This screw fastens a card to a server's M3 x 0.5 nut, is turned by hand or screwdriver, and never leaves the card. It runs in a steel guide whose outer end is a ring of 5.1 to 7.3 mm diameter; take that end as the datum. The sheet that carries the guide ends 8.2 mm below it, and the narrowest hole on the way is 4 mm. A return spring, 4.8 mm outside and 4.1 inside, lifts the screw 5.3 mm off the ring, and then its tip must not stand out behind the sheet. The screw floats 0.25 mm sideways. A plastic knob of 10 mm is moulded round the head and must pass on the finger torque, but no clamp load. Its lip hooks under the ring, which overhangs the guide's 6.2 mm body, and so ends the lift at 5.3 mm. The head may be 3 mm high. We use 100,000 a year, indoors.

Length comes first: 8.2 + 5.3 = 13.5 mm under the head puts the tip flush when the spring has lifted the screw. Pressed home, 5.3 mm stands out for the nut.

The head has a collar of 7.8 mm, 1.4 thick. The guide's ring has a radius of 3.65, and with 0.25 of float the collar's 3.9 still covers it. Steel therefore bears on steel, and the knob stays free of clamp load. The collar also gives the return spring its upper seat.

The collar's rim, drawn smooth, gets a rolled knurl that beds in the knob and carries the torque. Above it a plain head of 5.8 comes through the knob and has a cross recess, 1.8 deep, for a screwdriver. The collar stands out 1 mm all round this head, under the knob's plastic, so the spring can't push the screw out of the knob, and the knob's lip keeps both on the card.

At this volume I cold-head it from C10C steel, roll the thread and zinc-plate it. The tip is chamfered to find the nut.

CAD program (CadQuery, mm):

```python
"""Thumb screw."""

import cadquery as cq

FERRULE_FLANGE_D = 7.3
FLOAT = 0.25  # the screw shifts so far each way to find the server's nut
KNOB_BORE = FERRULE_FLANGE_D + 2 * FLOAT
HEAD_D, HEAD_H, CROSS_L, CROSS_W, CROSS_DEPTH = 5.8, 1.3, 3.4, 0.8, 1.8
THREAD_D = 3
THUMB_L = 13.5
COLLAR_D = KNOB_BORE
COLLAR_T = 1.4


def turned(*profile):
    """A solid of revolution about z, from (radius, z) corners."""
    return cq.Workplane("XZ").polyline(profile).close().revolve(360, (0, 0), (0, 1))


HEAD = [(COLLAR_D / 2, 0), (COLLAR_D / 2, COLLAR_T - 0.3), (COLLAR_D / 2 - 0.3, COLLAR_T), (HEAD_D / 2, COLLAR_T)]


def cross(length, width):
    a, b = length / 2, width / 2
    return [(b, -b), (a, -b), (a, b), (b, b), (b, a), (-b, a), (-b, b), (-a, b), (-a, -b), (-b, -b), (-b, -a), (b, -a)]


def thumb_profile(shank):
    # The collar clamps the ferrule; its rim, drawn smooth, has a rolled knurl that is bedded in the knob
    r, top = shank / 2, COLLAR_T + HEAD_H
    return [(0, -THUMB_L), (THREAD_D / 2 - 0.4, -THUMB_L), (r, 0.4 - THUMB_L), (r, -0.2), (r + 0.2, 0), *HEAD, (HEAD_D / 2, top), (1.1, top), (0.55, top - 1), (0, top - 1)]


recess = (
    cq.Workplane("XY")
    .workplane(offset=COLLAR_T + HEAD_H)
    .polyline(cross(CROSS_L, CROSS_W))
    .close()
    .extrude(-CROSS_DEPTH)
)

result = turned(*thumb_profile(THREAD_D)).cut(recess)
```
